In a robot's deck lift, this part turns a shaft's half-turn into a 50 mm rise. It fits a 20 mm shaft end with a 6 × 6 key, 12 mm long, and carries a cam follower with a 10 mm stud, 23 mm long, whose thin nut is 5 mm thick. The follower's seating face lies flush with the shaft's end, and a bearing block stands 26 mm behind that face. If the deck's corners share unevenly, one follower takes 730 N. The part must not creep along the shaft. Production is 600 a year, for dry indoor use.

A 50 mm rise in half a turn means 25 mm between the two holes. I mill the crank from C45 flat bar and finish both holes in one set-up, so the throw repeats from piece to piece. It is 15 mm thick. The stud then passes through with 8 mm left for its nut and still ends 3 mm short of the bearing block. The torque is 730 N × 25 mm = 18 N m. That loads the key with 1.8 kN on 6 × 2.5 mm, or 122 MPa, which C45 takes. The hub's radius is 19 mm and the pin end's 12 mm, joined by tangents. The broached keyway lies on the side away from the pin, where it does not weaken the arm. An M5 set screw over the key stops the crank from creeping.

The model, in build123d:

```python
"""Crank. The shaft runs along z and ends on z = 15, where the follower seats; the bearing block stands behind, at z = -11."""

import math
from build123d import *

UP = (0, 0, 1)
LEFT = (1, 0, 0)
BACK = (0, 1, 0)
BASE = (Align.CENTER, Align.CENTER, Align.MIN)
STROKE = 50
LIFT_BEARING = (20, 42, 12, 27)
LEAD_IN = 0.5
KEYS = {8: (2, 2, 1.2, 1), 12: (4, 4, 2.5, 1.8), 14: (5, 5, 3, 2.3), 16: (5, 5, 3, 2.3), 20: (6, 6, 3.5, 2.8), 25: (8, 7, 4, 3.3), 30: (8, 7, 4, 3.3)}  # DIN 6885 by shaft: width, height, depth in shaft and hub
THROW = STROKE / 2
CRANK_T, CRANK_HUB, CRANK_END = 15, 19, 12
FOLLOWER_STUD = 10


def at(x, y, z, z_dir=UP, x_dir=None):
    """A place whose z points along z_dir; x lies along the part's x or y unless given."""
    return Plane((x, y, z), x_dir=x_dir or (BACK if z_dir[0] else LEFT), z_dir=z_dir).location


def polygon(points):
    return Face(Wire.make_polygon([(x, y, 0) for x, y in points]))


def outline(points, radius=0):
    """A face through points, with rounded corners, looking up."""
    face = polygon(points)
    face = face if face.normal_at().Z > 0 else polygon(points[::-1])
    return face.fillet_2d(radius, face.vertices()) if radius else face


def turned(points):
    """The half section through (diameter, z) points, to be revolved about z."""
    return Face(Wire.make_polygon([(d / 2, 0, z) for d, z in points]))


def polar(r, angle):
    return Vector(r * math.cos(angle), r * math.sin(angle))


def keyed_bore(d, z0, z1):
    """A chamfered bore with its keyway on +x."""
    width, _, _, depth = KEYS[d]
    revolve(turned([(0, z0), (d + 2 * LEAD_IN, z0), (d, z0 + LEAD_IN), (d, z1 - LEAD_IN), (d + 2 * LEAD_IN, z1), (0, z1)]), Axis.Z, mode=Mode.SUBTRACT)
    with Locations((0, 0, z0)):
        Box(d / 2 + depth, width, z1 - z0, align=(Align.MIN, Align.CENTER, Align.MIN), mode=Mode.SUBTRACT)


def rod(d, z0, z1, points=((0, 0),), mode=Mode.ADD):
    with Locations(*[(x, y, z0) for x, y in points]):
        Cylinder(d / 2, z1 - z0, align=BASE, mode=mode)


def set_screw_hole(outside, z):
    """M5, over the key."""
    with Locations(at(0, 0, z, LEFT)):
        Cylinder(5 / 2, outside, align=BASE, mode=Mode.SUBTRACT)


def crank_face():
    lean = math.acos((CRANK_END - CRANK_HUB) / THROW)
    with BuildSketch() as blank:
        Circle(CRANK_HUB)
        with Locations((-THROW, 0)):
            Circle(CRANK_END)
        hub, end = polar(CRANK_HUB, lean), polar(CRANK_END, lean) - Vector(THROW, 0)
        add(outline([(hub.X, hub.Y), (end.X, end.Y), (end.X, -end.Y), (hub.X, -hub.Y)]))
    return blank.sketch.face()


with BuildPart() as crank:
    extrude(crank_face(), CRANK_T)
    keyed_bore(LIFT_BEARING[0], 0, CRANK_T)
    rod(FOLLOWER_STUD, 0, CRANK_T, [(-THROW, 0)], Mode.SUBTRACT)
    set_screw_hole(CRANK_HUB, CRANK_T / 2)

result = crank.part
```
